- Closes the front of a drone battery's case, holds its power plug and keeps the plug apart from the cells.
- Datum: the case's front edge y = 0, its underside z = 0; y points into the case.
- Case: 44 x 36.8 mm outside, 1.2 mm wall, with rebates 3 wide x 2.2 deep along both top edges.
- Plug: 16 wide, 8 high, 8 long, centred, underside at z = 2.7, mating face at y = -2. It is pushed on and pulled off at every battery change.
- Cells begin at y = 7.5.
- Two flat copper straps, 6 mm wide at x = ±4, rise from the plug and cross to the cells at z = 29.
- The 0.45 kg pack lands on two fixed stops at y = -2, outside x = ±15 and up to z = 7.5.
- The pack enters a close-fitting bay cap first. Needed: 200 a year.

The case is a print, and the cap is bonded into it, so PA12 powder printing suits both.

A 2 mm face plate follows the case's outline, rebates included, and takes the landing on the stops. Its outer edge has a 1 mm chamfer to find the bay. Behind it a 1.2 mm rim reaches 7.5 mm into the case, with 0.175 mm a side for adhesive.

The rim ends in a 1.5 mm bulkhead at y = 6. The plug's back rests on it, so the push of mating goes into the cap and not into the cells. Walls of 1.6 mm hold the plug at its sides. Its pocket is open on top, where the straps leave. It is open to the front too, so the plug must be bonded in, with 0.175 mm a side for adhesive, or the straps would take the pull of unplugging. Its sides and underside give 2 x 8 x 8 + 16 x 8 = 256 mm² in shear, which at a cautious 1 MPa hold 256 N, against a pull of some tens of newtons.

A notch in the bulkhead from z = 26.8 upward lets the straps over to the cells. Below it the wall is closed.

The part in build123d (millimetres):

```python
"""Battery cap. The plug stands against a bulkhead that shields the cells.

Drawn in its place on the drone: the brief's datum lies at y = -58, z = 96, with the axes the same way.
"""

from build123d import *

CUT = Mode.SUBTRACT
SIDES = (1, -1)
BOND = 0.35  # for adhesive, both sides together: the rim's play in the case, and the plug's in its pocket
LEAD_IN = 1
DECK_Z = 94.5
CELLS_FRONT = -50.5
CASE_HALF = 22
CASE_WALL = 1.2
CASE_HIGH = 36.8
CASE_FRONT = -58
TRAY_T = 1.5
CASE_Z = DECK_Z + TRAY_T
CASE_TOP = CASE_Z + CASE_HIGH
REBATE = (3, 2.2)  # along the pack's top edges, for the tray's rails: they guide it, and refuse it upside down or backwards
CAP_FACE, CAP_BULKHEAD = CASE_FRONT - 2, 1.5
PLUG = (16, 8, 8)
PLUG_UP = 2.7


def block(x, y, z):
    """A box between two values on each axis."""
    return Solid.make_box(abs(x[1] - x[0]), abs(y[1] - y[0]), abs(z[1] - z[0]), Plane((min(x), min(y), min(z))))


def case_section(y, wall=0, rebated=True):
    with BuildSketch(Plane.XZ.offset(-y), mode=Mode.PRIVATE) as section:
        with Locations((0, CASE_Z + CASE_HIGH / 2)):
            RectangleRounded(2 * (CASE_HALF - wall), CASE_HIGH - 2 * wall, max(1.5 - wall, 0.4))
        if rebated:
            with Locations(*[(s * CASE_HALF, CASE_TOP) for s in SIDES]):
                Rectangle(2 * (REBATE[0] + wall), 2 * (REBATE[1] + wall), mode=CUT)
    return section.sketch


low, play, bulkhead = CASE_Z + PLUG_UP, BOND / 2, CELLS_FRONT - CAP_BULKHEAD
half = PLUG[0] / 2 + play
with BuildPart() as cap:
    extrude(case_section(CASE_FRONT), amount=CASE_FRONT - CAP_FACE, dir=(0, -1, 0))
    chamfer(cap.edges().group_by(Axis.Y)[0], LEAD_IN)
    extrude(case_section(CASE_FRONT, CASE_WALL + play), amount=CELLS_FRONT - CASE_FRONT, dir=(0, 1, 0))
    extrude(case_section(CASE_FRONT, 2 * CASE_WALL + play), amount=bulkhead - CASE_FRONT, dir=(0, 1, 0), mode=CUT)
    add(block((-half - 1.6, half + 1.6), (CASE_FRONT, bulkhead), (low - 1, low + PLUG[2])))
    add(block((-half, half), (CAP_FACE, bulkhead), (low - play, low + PLUG[2] + play)), mode=CUT)
    add([block((-12, 12), (CASE_FRONT, bulkhead), (CASE_TOP - 4, CASE_TOP)), block((-half, half), (bulkhead, CELLS_FRONT), (CASE_TOP - 10, CASE_TOP))], mode=CUT)

result = cap.part
```
